A pair of link plates passes the tool cylinder's force on to an excavator's hitch. At the cylinder's end each plate, 10 mm thick, needs an eye that holds a bush for the 25 mm pin. The bush is 28 mm outside and 25 mm long and is pressed in. Measure along the pin from the machine's middle: the cylinder's rod eye ends at 17.5 mm, the plate's middle is at 31 mm, and the outer rocker begins at 45 mm. The plate's rim has a radius of 31 mm about the pin. Each eye carries up to 26 kN, push and pull, while it swings. It is greased but works in dirt. Two per machine makes 600 a year.

A 10 mm plate is too thin to hold a 25 mm bush, so the eye is a short boss let into the plate. It is a plain ring, which is quickest to turn from thick S355 tube, and the same steel as the plate welds without trouble.

The length is 26 mm, centred on the plate. That supports the whole bush and leaves 0.5 mm to the rod eye and 1 mm to the rocker.

The outside is 45 mm, so 8.5 mm of wall stays round the 28 mm bore. At the weakest section, 2 x 8.5 x 26 mm carries 26 kN at 59 MPa. It also leaves 8.5 mm of the plate's rim outside the boss for the weld. On the pin the bush sees 26 kN on 25 x 25 mm, or 42 MPa.

Welding pulls the ring out of round, so the bore is finished afterwards. Chamfers of 1 mm lead the bush in.

CAD program (OpenSCAD, mm):

```openscad
// Link eye. z runs along the pin; z = 0 is the plate's middle, 31 mm from the machine's middle.

$fn = 96;

LINK_EYE_L = 26;
LINK_EYE_D = 45;
BUSH_D = 28;
chamfer = 1;

bore = BUSH_D / 2;
r = LINK_EYE_D / 2;
half = LINK_EYE_L / 2;

// A tube about z, with all four rims chamfered by c.
module tube(bore, r, half, c) {
    rotate_extrude()
        polygon([
            [bore, -half + c], [bore + c, -half],
            [r - c, -half], [r, -half + c],
            [r, half - c], [r - c, half],
            [bore + c, half], [bore, half - c]
        ]);
}

tube(bore, r, half, chamfer);
```
